The neck joins the gear housing of a right-angle milling head to the collar that keeps it from turning. It also carries the input shaft's two bearings. Heights count from the housing's top face, on the shaft's axis.

- Housing: 58 mm wide, with a 52 mm well and M6 threads at (±38.5, 0) and (±31.9, ±21.5). A gear in it is 44 mm across at 4 mm down and widens below.
- Lower cup: 47 mm, pushed up against a 42 mm shoulder at 19.
- Upper cup: 55 mm, pushed down on a 49 mm shoulder at 41.
- Scale ring: 72 mm bore, 98 mm outside, from 38 to 48.8.
- Collar: 67 mm bore, rests at 49, grips from 59 to 76.5.
- Bearing cap: sits at 77, with a 4 mm spigot in the upper bore and six M3 screws on a 61 mm circle.

A side cut twists the neck with 170 Nm, and its side force alone puts 5.7 kN on the upper bearing. Grease must get in between the bearings, and coolant must stay out. We need 1,000 a year.

The neck has to pass 170 Nm from a narrow foot to a round barrel, with two bearing cups inside. I turn it from C45, mill the foot, nickel-plate it against coolant and grind both cup seats last, since a 10 µm coat would close them by 20 µm.

- **Waist, 56 mm:** its wall is thinnest round the lower cup, at 4.5 mm. Twist there is 170,000 / 17,370 mm³ = 10 MPa. Both ends have 4 mm radii.
- **Foot:** flats 58 mm apart keep it flush with the housing. It stands 26.6 mm below the flange, so an M6 x 20 screw, 26 mm long with its head, can come in from the side.
- **Step:** it is 11 mm high against the ring's 10.8 mm, so the collar rests on the neck and leaves the ring free.
- **Barrel:** the 6 mm wall leaves 1.5 mm on each side of the M3 threads.
- **Spigot:** it centres the neck in the well and carries an O-ring.
- **Grease:** an M6 port at height 27 opens between the bearings.

CAD program (CadQuery, mm):

```python
"""Neck. z = 0 lies on the shaft's axis, 30 mm below the housing's top face."""

import cadquery as cq
from math import cos, radians, sin, tan

EDGE = 0.5  # usual chamfer
FIT = 0.03  # play of spigots and sliding fits, off the shaft
LEAD = 0.3
PITCH = {3: 0.5, 4: 0.7, 5: 0.8, 6: 1, 10: 1.5, 16: 2}  # ISO coarse threads
CLEARANCE = {3: 3.4, 4: 4.5, 6: 6.6}  # ISO 273
UPPER_OUTSIDE, UPPER_SHOULDER = 55, 49  # bearing 32006
LOWER_OUTSIDE, LOWER_WIDTH, LOWER_SHOULDER = 47, 15, 42  # bearing 32005
SHIM_T = 1.5
GLAND_DEEP = 1.2
GLAND_W = 2
SPIGOT_L = 4
GEAR_BACK = 32.5
SHIM_Z = GEAR_BACK + SHIM_T
WIDTH = 58
HEIGHT = 60
HALF_H = HEIGHT / 2
GEAR_WELL_D = 52
FOOT_PCD = 77
FOOT_SPREAD = 34
FOOT_M = 6
FOOT_HOLES = [(FOOT_PCD / 2 * cos(radians(a + b)), FOOT_PCD / 2 * sin(radians(a + b)))
              for b in (0, FOOT_SPREAD, -FOOT_SPREAD) for a in (0, 180)]
NIPPLE_M = 6
NIPPLE_ANGLE = 90
NECK_NIPPLE_Z = 57
PORT_DEEP = 16
FOOT_D, FOOT_TOP, NECK_D, NECK_FILLET = 88, 39.4, 56, 4
RIM_D, RIM_Z, SCALE_Z = 98, 66, 68
COLLAR_Z, COLLAR_H = 79, 34
COLLAR_TOP = COLLAR_Z + COLLAR_H
STEP_D = 72
BARREL_D = 67
CAP_T = 6
CAP_PCD = 61
CAP_M = 3
CAP_TAP_DEEP = 8
CAP_Z = COLLAR_TOP - CAP_T
LOWER_SEAT, UPPER_SEAT, CAGE_ROOM = SHIM_Z + LOWER_WIDTH, 71, 2.5  # both bearings lie below the collar's grip


def turned(*points):
    """A turned piece from the (diameter, z) corners of its half section."""
    return (cq.Workplane("XZ").polyline([(d / 2, z) for d, z in points]).close()
            .revolve(360, (0, 0, 0), (0, 1, 0)))


def radial(angle, r, z):
    """A plane at radius r that faces outward."""
    x, y = cos(radians(angle)), sin(radians(angle))
    return cq.Plane(origin=(r * x, r * y, z), xDir=(0, 0, 1), normal=(x, y, 0))


def tapped(d, deep):
    """A blind tapped hole under z = 0, with the drilled room below its thread."""
    core, drilled = d - PITCH[d], deep + 2 * PITCH[d]
    return turned((0, 0), (d, 0), (d, -deep), (core, -deep), (core, -drilled),
                  (0, -drilled - core / 2 * tan(radians(20))))


def o_ring_spigot(bore, face):
    """Outline of a spigot with its O-ring groove, from the face downward."""
    d, root, land = bore - FIT, bore - 2 * GLAND_DEEP, (SPIGOT_L - GLAND_W) / 2
    return [(d, face), (d, face - land), (root, face - land), (root, face - land - GLAND_W),
            (d, face - land - GLAND_W), (d, face - SPIGOT_L + LEAD), (d - 2 * LEAD, face - SPIGOT_L)]


bottom = HALF_H - SPIGOT_L
neck = turned(
    *o_ring_spigot(GEAR_WELL_D, HALF_H)[::-1], (FOOT_D, HALF_H), (FOOT_D, FOOT_TOP), (NECK_D, FOOT_TOP), (NECK_D, RIM_Z),
    (RIM_D - 2 * EDGE, RIM_Z), (RIM_D, RIM_Z + EDGE), (RIM_D, SCALE_Z), (STEP_D - FIT, SCALE_Z), (STEP_D - FIT, COLLAR_Z),
    (BARREL_D - FIT, COLLAR_Z), (BARREL_D - FIT, CAP_Z - EDGE), (BARREL_D - FIT - 2 * EDGE, CAP_Z),
    (UPPER_OUTSIDE + 2 * EDGE, CAP_Z), (UPPER_OUTSIDE, CAP_Z - EDGE), (UPPER_OUTSIDE, UPPER_SEAT), (UPPER_SHOULDER, UPPER_SEAT),
    (UPPER_SHOULDER, UPPER_SEAT - CAGE_ROOM), (LOWER_SHOULDER, UPPER_SEAT - CAGE_ROOM), (LOWER_SHOULDER, LOWER_SEAT),
    (LOWER_OUTSIDE, LOWER_SEAT), (LOWER_OUTSIDE, bottom + EDGE), (LOWER_OUTSIDE + 2 * EDGE, bottom))
neck = (neck.edges("%CIRCLE")
        .filter(lambda e: abs(e.radius() - NECK_D / 2) < 0.01 and e.Center().z < SCALE_Z)
        .fillet(NECK_FILLET))

foot_plane = cq.Workplane("XY", origin=(0, 0, HALF_H))
flats = (foot_plane.pushPoints([(0, WIDTH), (0, -WIDTH)])
         .box(FOOT_D, WIDTH, FOOT_TOP - HALF_H + NECK_FILLET, centered=(True, True, False)))
foot_holes = (foot_plane.pushPoints(FOOT_HOLES).circle(CLEARANCE[FOOT_M] / 2)
              .extrude(FOOT_TOP - HALF_H))

cap_tap = tapped(CAP_M, CAP_TAP_DEEP).val()
cap_holes = (cq.Workplane("XY", origin=(0, 0, CAP_Z)).polarArray(CAP_PCD / 2, 0, 360, 6)
             .eachpoint(lambda place: cap_tap.moved(place), useLocalCoordinates=True))

port = (cq.Workplane(radial(NIPPLE_ANGLE, NECK_D / 2, NECK_NIPPLE_Z))
        .circle(NIPPLE_M / 2).extrude(-PORT_DEEP))

result = neck.cut(flats).cut(foot_holes).cut(cap_holes).cut(port)
```
